The front leg of a cord-braced sculpture ends in a foot that also carries the controls. Heights run along the leg from the floor end; x points sideways, y toward the controls.

- Leg tube: 50 mm outside, its end at 140 mm, with 3.2 mm holes at 147 mm on ±x.
- It rises at 34°, is turned 29° about its axis and rocks by up to 9°. Thrust 300 N.
- Cords near 196 mm: 3 and 8 mm on +x, two places for 3 mm on -x; 125 N each at most.
- A control shelf lies flat at y = 28.5 mm, on 2.9 mm tapping screws at 102 and 126 mm. Two ties, 3.6 x 1.2 mm, pass behind it at 99 and 137 mm.
- A 4 mm lead enters from +x at 100 mm and runs up the tube.
- Two cable clips on the -y face, with screws near 86 and 114 mm.
- A circuit board on its carrier, 28 x 21 mm in section, leaves through the floor end.
- One a year.

Socket, flat for the shelf, cord anchors and toe in a single piece call for printing; PETG, toe down.

The toe is a round tube, 46 mm outside, so it meets the floor alike however the leg is turned or rocks. Its 38 mm bore lets the board's 35 mm diagonal out. Above 70 mm it grows at a steep taper into a 57 mm square, which gives flat faces to shelf and clips. The tube stands on a ledge in a socket 50.4 mm wide and 58 mm deep, held by two screws in inserts.

The cords need room for fingers and knots, so two ears reach out to 44 mm, each with a pocket behind its holes. The bars are 4 mm square. Over the 8.5 mm hole for the thick cord, 125 × 8.5 / 4 / 10.7 gives 25 MPa, about half of what PETG bears.

Ear undersides slope at 45° and the lead's 9 mm port has a pointed roof, so neither needs support. Two shallow grooves let the ties pass behind the shelf.

CAD program (FreeCAD, mm):

```python
"""Foot. The socket of the front leg, with a round, open toe, two ears for the cords and a flat for the deck."""

import math
import FreeCAD as App
import Part
from FreeCAD import Vector

BIG = 50
PLAY = 0.2  # a side, in printed sockets
EDGE = 0.5  # broken edges and lead-ins
PILOT = 2.3
RIM = 4  # width and height of the bar that a cord is tied round
EYE_HOLE = 5.5
THREADING = 0.5  # a slack cord passes each hole with at least this to spare
CAP_SCREW_AT = 7


class INSERT:
    d = 4


class FOOT:
    toe = 46
    toe_l = 70
    toe_edge = 2
    wide = 57
    corner = 9
    length = 198
    floor = 140
    bore = 38
    port = 9
    port_at = 100


class EAR:
    r = 44
    wide = 26
    height = 22
    pocket = 10
    deep = 14
    pitch = 10
    eyes = 4


class DECK:
    thick = 4.5
    z = 120
    screws = 24


class P_CLIP:
    reach = 8
    pilot = 2.8


CLIPS = {"Supply lead clip": (6, 125), "Bus lead clip": (5, 96)}  # under the foot: the lead's diameter, and where it crosses


class CASE:
    ties = (-17, 21)


class TIE:
    width = 3.6
    thick = 1.2


CORDS = {0: 3, 1: 8, 3: 3}  # the thickest cord at each eye of the ears


def eye_hole(number):
    """Wide enough for the thickest cord that the eye takes."""
    return max(EYE_HOLE, CORDS.get(number, 0) + THREADING)


def outline(points):
    return Part.Face(Part.makePolygon([*points, points[0]]))


seat, ledge = BIG / 2 + PLAY, FOOT.bore / 2
root, under = FOOT.wide / 2, FOOT.length - EAR.height

body_l = FOOT.length - FOOT.toe_l
part = Part.makeBox(FOOT.wide, FOOT.wide, body_l, Vector(-root, -root, FOOT.toe_l))
part = part.makeFillet(FOOT.corner, [e for e in part.Edges if e.BoundBox.ZLength > 1])
part = part.common(Part.makeCone(FOOT.toe / 2, FOOT.toe / 2 + body_l / 1.2, body_l, Vector(0, 0, FOOT.toe_l)))  # taper to the toe

toe_tip = Part.makeCone(FOOT.toe / 2 - FOOT.toe_edge, FOOT.toe / 2, FOOT.toe_edge)
toe = Part.makeCylinder(FOOT.toe / 2, FOOT.toe_l - FOOT.toe_edge, Vector(0, 0, FOOT.toe_edge))
ears = outline([Vector(x, -EAR.wide / 2, z) for x, z in (
    (-EAR.r, FOOT.length), (-EAR.r, under), (-root, under - EAR.r + root),
    (root, under - EAR.r + root), (EAR.r, under), (EAR.r, FOOT.length))]).extrude(Vector(0, EAR.wide, 0))
part = part.multiFuse([toe_tip, toe, ears]).removeSplitter()

pocket_wide = EAR.wide - 6
for x in (EAR.r - RIM - EAR.pocket, RIM - EAR.r):
    part = part.cut(Part.makeBox(EAR.pocket, pocket_wide, EAR.deep, Vector(x, -pocket_wide / 2, FOOT.length - EAR.deep)))
for k in range(EAR.eyes):
    d = eye_hole(k)
    side = 1 if k < 2 else -1
    eye = Vector(side * EAR.r, side * (k % 2 - 0.5) * EAR.pitch, FOOT.length - RIM - d / 2)
    part = part.cut(Part.makeCylinder(d / 2, RIM + 1, eye, Vector(-side, 0, 0)))

part = part.cut(Part.makeCylinder(ledge, FOOT.length))
part = part.cut(Part.makeCylinder(seat, FOOT.length - FOOT.floor, Vector(0, 0, FOOT.floor)))
part = part.cut(Part.makeCone(seat, seat + EDGE, EDGE, Vector(0, 0, FOOT.length - EDGE)))

for side in (1, -1):
    part = part.cut(Part.makeCylinder(INSERT.d / 2, RIM + 1, Vector(side * root, 0, FOOT.floor + CAP_SCREW_AT), Vector(-side, 0, 0)))
for lead_d, crossing in CLIPS.values():
    screw = Vector(0, -root, crossing - lead_d / 2 - P_CLIP.reach)
    part = part.cut(Part.makeCylinder(P_CLIP.pilot / 2, root - ledge + 1, screw, Vector(0, 1, 0)))

# the cable's way in, with a roof that prints without support
r = FOOT.port / 2
a = r / math.sqrt(2)
left, right = Vector(0, -a, FOOT.port_at + a), Vector(0, a, FOOT.port_at + a)
top = Vector(0, 0, FOOT.port_at + 2 * a)
port = Part.Wire([
    Part.Arc(left, Vector(0, 0, FOOT.port_at - r), right).toShape(),
    Part.LineSegment(right, top).toShape(),
    Part.LineSegment(top, left).toShape(),
])
part = part.cut(Part.Face(port).extrude(Vector(root, 0, 0)))

for side in (-1, 1):
    screw = Vector(0, root + DECK.thick, DECK.z - (side * DECK.screws / 2 + 6))
    part = part.cut(Part.makeCylinder(PILOT / 2, DECK.thick + root - ledge + 1, screw, Vector(0, -1, 0)))

half, deep = TIE.width / 2 + 0.7, TIE.thick + 0.4
for z in (DECK.z - y for y in CASE.ties):  # the ties pass under the deck
    groove = outline([
        Vector(-root, root, z - half), Vector(-root, root, z + half + deep),
        Vector(-root, root - deep, z + half), Vector(-root, root - deep, z - half)])
    part = part.cut(groove.extrude(Vector(2 * root, 0, 0)))

result = part.removeSplitter()
Part.show(result)
```
